Each end of a gantry bridge stands on a tube column, which is welded to a 31 mm steel sole. The sole rides on rail blocks, and the front ones lie well ahead of the column. This part stiffens the sole between column and front block, one above each rail.

Datum is the corner where the column's flat front face meets the sole's top. The block's centre is 446 mm forward and pushes up with 6 kN. Its screw heads, 18 mm across, stand 50 mm to either side of the rail's centre line. An end plate begins 539 mm forward, and a sheet hood lies 170 mm above the sole. Forty are needed a year.

Stiffness matters more than strength here. A 254 mm wide strip of the sole, alone, would bend 6,000 x 446³ / (3 x 210,000 x 627,500) = 1.35 mm at the block. An upright rib 165 mm deep brings that to about 0.1 mm, with a stress of 28 MPa at the column.

It is laser-cut from 25.4 mm S235 plate and welded along the column and the sole. The full 165 mm depth runs over the first third of the length and leaves 5 mm under the hood. From there the top slopes to 90 mm, as the bending moment falls toward the block. The rib is 529 mm long, so it passes over the whole load point and stops 10 mm short of the end plate. On the rail's centre line, its thickness leaves 28 mm to the screw heads on each side.

The lower corner at the column is cut off by 15 x 15 mm. A square one would land on the weld between column and sole, a bead of about 9 mm, and the rib wouldn't seat. The 150 mm left against the column bear 6,000 x 446 / (25.4 x 150² / 6) = 28 MPa, still little for S235.

CAD program (OpenSCAD, mm):

```openscad
// Foot rib, drawn lying flat. The origin is the corner of column and sole, at mid-thickness; forward is -x and up is y.

$fn = 96;

PLATE_13 = 12.7;
PLATE_25 = 25.4;
FOOT_FRONT = -1081;
FOOT_COLUMN_H = 254;
FOOT_RIB = [165, 90];
FOOT_RIB_CUT = 15;  // corner cut off, to clear the weld between column and sole
BEAM_W = 355.6;
BEAM_FRONT = -580;
BEAM_Y = BEAM_FRONT + BEAM_W / 2;

reach = FOOT_FRONT + PLATE_13 + 10 - BEAM_Y + FOOT_COLUMN_H / 2;

linear_extrude(height = PLATE_25, center = true)
    polygon([
        [-FOOT_RIB_CUT, 0],
        [0, FOOT_RIB_CUT],
        [0, FOOT_RIB[0]],
        [reach / 3, FOOT_RIB[0]],
        [reach, FOOT_RIB[1]],
        [reach, 0]
    ]);
```
